- Job: the lower half of a clamp that holds an arm tube inside the hub of a spraying drone. Two clamps, 45 mm apart, hold each arm.
- Datum: the tube's axis, which is level. The tube is 30 mm in diameter.
- Above: the upper half, whose face ends 0.4 mm above the axis. It has M3 threads 18 mm to each side.
- Below: the hub's lower plate, 20 mm under the axis. It has 3.2 mm holes 9 mm to each side, and 6 mm openings 18 mm to each side for a driver.
- In two places a 3 mm pin must stand out of the underside, below the tube's axis, to guide the plate on.
- Load: at peak thrust the tube presses down with 1,360 N on the inner clamp.
- Outdoors, wet with crop spray.
- 1,200 a year.

The piece has to grip the tube, carry the plate and take 1,360 N downward. I mill it from 6061 flat bar, 42 mm wide and 10 mm long along the tube. The load spreads over 30 x 10 mm, which is 4.5 MPa on the tube.

The top face stops 0.4 mm short of the axis. With the same gap in the upper half, 0.8 mm stays open, so the screws close on the tube and not on metal.

Clearance holes of 3.2 mm stand 18 mm out, beside the tube, with 1.4 mm of wall on each side. The M3 threads for the plate are 9 mm out. There the bore lies 12 mm below the axis, which leaves 8 mm of thread.

A 2.98 mm hole through the crown takes the guide pin as a press fit. Every lower half gets it, so there is only one piece to make and stock. Holes are drilled and tapped in a jig, and the clear anodising is masked at the threads.

The part in CadQuery (millimetres):

```python
"""Lower clamp. The origin lies on the tube's axis, and y points down."""

import cadquery as cq

M3_CLEAR = 3.2
HUB_GAP = 40
CLAMP_L = 10
CLAMP_W = 42
CLAMP_SCREW_Y = 18
CLAMP_SPLIT = 0.4
BELLY_SCREW_Y = 9
TUBE_D = 30
INDEX_D = 3
PIN_PRESS = 0.02


def make_root_clamp():
    """Half a clamp; the tube lies along z, and the crown takes a pin. The outer clamps are bedded in sealant at their split"""
    tube = cq.Workplane("XY").circle(TUBE_D / 2).extrude(CLAMP_L, both=True)
    return (
        cq.Workplane("XY", origin=(0, CLAMP_SPLIT, 0))
        .box(CLAMP_W, HUB_GAP / 2 - CLAMP_SPLIT, CLAMP_L, centered=(True, False, True))
        .cut(tube)
        .copyWorkplane(cq.Workplane("XZ"))
        .pushPoints([(0, 0)])
        .hole(INDEX_D - PIN_PRESS)
    )


result = (
    make_root_clamp()
    .copyWorkplane(cq.Workplane("XZ"))
    .pushPoints([(-CLAMP_SCREW_Y, 0), (CLAMP_SCREW_Y, 0)])
    .hole(M3_CLEAR)
    .copyWorkplane(cq.Workplane("XZ"))
    .pushPoints([(-BELLY_SCREW_Y, 0), (BELLY_SCREW_Y, 0)])
    .hole(3)  # M3, for the lower plate
)
```
